This plate closes the top of a racing quadcopter's cage and carries its battery. Datum: the middle of the four motor axes, y toward the tail, mm.

- Sixteen posts, 5 across, take M3 button screws (head 5.7) from above at (±23.2, ±23.2), (±38.6, ±27.3), (±27.3, ±38.6) and (±14, ±66).
- 7.5 holes at (±29.7, ±29.7) line up with those in the parts below.
- Propeller discs of 127 turn level with the plate about (±84.9, ±84.9). Keep 4 clear at rest.
- The battery, 35 wide, presses with 13 N. Its 20 mm strap must shift by 20, centred about 10 behind the middle.
- A camera 19 wide sits at the nose, its lens near y = -50 and 15 below the plate. It sees up to 70 degrees above level.
- An SMA socket (1/4-36) goes behind the tail; its cable must clear the floor plate, which ends at y = 70.
- Cable ties pass at (±15, 46).

We build 200 a year, can't cut carbon laminate, and want it light but hard to bend in a crash.

The battery is a mild load, so a light 1.5 mm sheet will do; strong 7075-T6 helps its narrow parts survive crashes. Between the strap slots a 33 mm strip spans 62 mm, from the front inner posts to the posts behind the slots, and 13 N stresses it to about 16 MPa.

The slots are 43 mm long, which lets the strap shift by 23. Set 36 apart, they leave 2 mm beside the rear inner screw holes, and the heads seat fully.

The upper edge of the camera's picture points 70 degrees up and crosses the plate about 5 mm ahead of the lens. A fork 20 wide, open back to y = -40.5, clears its middle and leaves an 8 mm prong to each nose post.

Each lobe ends 52 mm from the middle, 4.5 from the propeller. The antenna hole is 6.5 mm at y = 74.5, so its front edge is 1.2 behind the floor plate.

All lead-ins face up, so the plate is routed in one set-up, then anodised.

The part in CadQuery (millimetres):

```python
"""Top plate."""

from math import cos, radians, sin, sqrt
import cadquery as cq

ARM_ANGLES = (45, 135, 225, 315)
ROOT_RADIUS = 42  # middle of the frame to the middle of an arm root
ROOT_PITCH = 16  # side of the triangle of screws at an arm root
ROOT_HOLE_D = 7.5  # through both plates and the arm
END_POST_X = 14
END_POST_Y = 66
CLEARANCE_D = 3.2  # 0.2 of play for the M3 screws, which run into the posts below
LEAD_IN = 0.3  # at the plates' screw holes, under the heads
EAR_R = 4  # round the nose and tail posts
WAIST_W = 56
WAIST_FILLET = 8
LOBE_REACH = 52
LOBE_CROWN_R = 28
LOBE_CORNER_R = 4
LOBE_FILLET = 3.5  # where a lobe meets the spine
TIE_SLOT_W = 2
TIE_SLOT_L = 8
TIE_SLOT_X = 15
TIE_SLOT_Y = 46
TOP_T = 1.5
FORK_DEPTH = 29.5
FORK_FILLET = 7
STRAP_SLOT_W = 3
STRAP_SLOT_L = 43
STRAP_SLOT_R = 1.2
STRAP_SLOT_SPACING = 36
STRAP_SLOT_Y = 10.5
TAB_R = 6
TAB_FILLET = 3
ANTENNA_Y = 74.5
ANTENNA_D = 6.5  # SMA bulkhead socket, 1/4-36 UNS
SPINE_W = 2 * (END_POST_X + EAR_R)
FORK_W = 2 * (END_POST_X - EAR_R)
END_Y = END_POST_Y + EAR_R
LOBE_W = ROOT_PITCH + 2 * LOBE_CORNER_R


def polar(radius, angle, centre=(0, 0)):
    return centre[0] + radius * cos(radians(angle)), centre[1] + radius * sin(radians(angle))


def root_screws(centre=(0, 0), angle=0):
    """The three screws of an arm root; the first lies toward the middle of the frame."""
    return [polar(ROOT_PITCH / sqrt(3), angle + turn, centre) for turn in (180, 300, 60)]


def pair(x, y):
    return [(-x, y), (x, y)]


ROOTS = [polar(ROOT_RADIUS, angle) for angle in ARM_ANGLES]
ARM_POSTS = [post for root, angle in zip(ROOTS, ARM_ANGLES) for post in root_screws(root, angle)]
NOSE_POSTS = pair(END_POST_X, -END_POST_Y)
END_POSTS = NOSE_POSTS + pair(END_POST_X, END_POST_Y)
POSTS = ARM_POSTS + END_POSTS
TIE_SLOTS = pair(TIE_SLOT_X, TIE_SLOT_Y)
STRAP_SLOTS = pair(STRAP_SLOT_SPACING / 2, STRAP_SLOT_Y)


def corners_at(body, x):
    """The upright edges of a plate that lie at x on either side of the centre line."""
    return body.edges("|Z").filter(lambda e: abs(abs(e.Center().x) - x) < 1e-4)


# lobe, along +x
crown_x = LOBE_REACH - LOBE_CROWN_R
corner_x = crown_x + sqrt(LOBE_CROWN_R**2 - (LOBE_W / 2) ** 2)
lobe = (
    cq.Workplane("XY")
    .moveTo(0, -LOBE_W / 2)
    .lineTo(corner_x, -LOBE_W / 2)
    .threePointArc((LOBE_REACH, 0), (corner_x, LOBE_W / 2))
    .lineTo(0, LOBE_W / 2)
    .close()
    .extrude(TOP_T)
    .edges("|Z")
    .edges(">X")
    .fillet(LOBE_CORNER_R)
)

# spine with the forked nose and the antenna tab, drawn as its right half
fork_y = FORK_DEPTH - END_Y
plate = (
    cq.Workplane("XY")
    .moveTo(0, fork_y)
    .lineTo(FORK_W / 2 - FORK_FILLET, fork_y)
    .tangentArcPoint((FORK_W / 2, fork_y - FORK_FILLET), relative=False)
    .lineTo(FORK_W / 2, -END_POST_Y)
    .threePointArc((END_POST_X, -END_Y), (SPINE_W / 2, -END_POST_Y))
    .lineTo(SPINE_W / 2, END_POST_Y)
    .tangentArcPoint((END_POST_X, END_Y), relative=False)
    .lineTo(TAB_R + TAB_FILLET, END_Y)
    .tangentArcPoint((TAB_R, END_Y + TAB_FILLET), relative=False)
    .lineTo(TAB_R, ANTENNA_Y)
    .tangentArcPoint((0, ANTENNA_Y + TAB_R), relative=False)
    .mirrorY()
    .extrude(TOP_T)
)

# waist and lobes
plate = plate.union(cq.Workplane("XY").rect(WAIST_W, WAIST_W).extrude(TOP_T))
for angle in ARM_ANGLES:
    plate = plate.union(lobe.rotate((0, 0, 0), (0, 0, 1), angle))
plate = corners_at(plate, WAIST_W / 2).fillet(WAIST_FILLET)
plate = corners_at(plate, SPINE_W / 2).filter(lambda e: abs(e.Center().y) < ROOT_RADIUS).fillet(LOBE_FILLET)

strap_slots = (
    cq.Workplane("XY")
    .pushPoints(STRAP_SLOTS)
    .rect(STRAP_SLOT_W, STRAP_SLOT_L)
    .extrude(TOP_T)
    .edges("|Z")
    .fillet(STRAP_SLOT_R)
)
tie_slots = cq.Workplane("XY").pushPoints(TIE_SLOTS).slot2D(TIE_SLOT_L, TIE_SLOT_W, 90).extrude(TOP_T)
plate = plate.cut(strap_slots).cut(tie_slots)

result = (
    plate.faces(">Z")
    .workplane(origin=(0, 0, TOP_T))
    .pushPoints(POSTS)
    .cskHole(CLEARANCE_D, CLEARANCE_D + 2 * LEAD_IN, 90)
    .faces(">Z")
    .workplane(origin=(0, 0, TOP_T))
    .pushPoints(ROOTS)
    .hole(ROOT_HOLE_D)
    .faces(">Z")
    .workplane(origin=(0, 0, TOP_T))
    .pushPoints([(0, ANTENNA_Y)])
    .hole(ANTENNA_D)
)
```
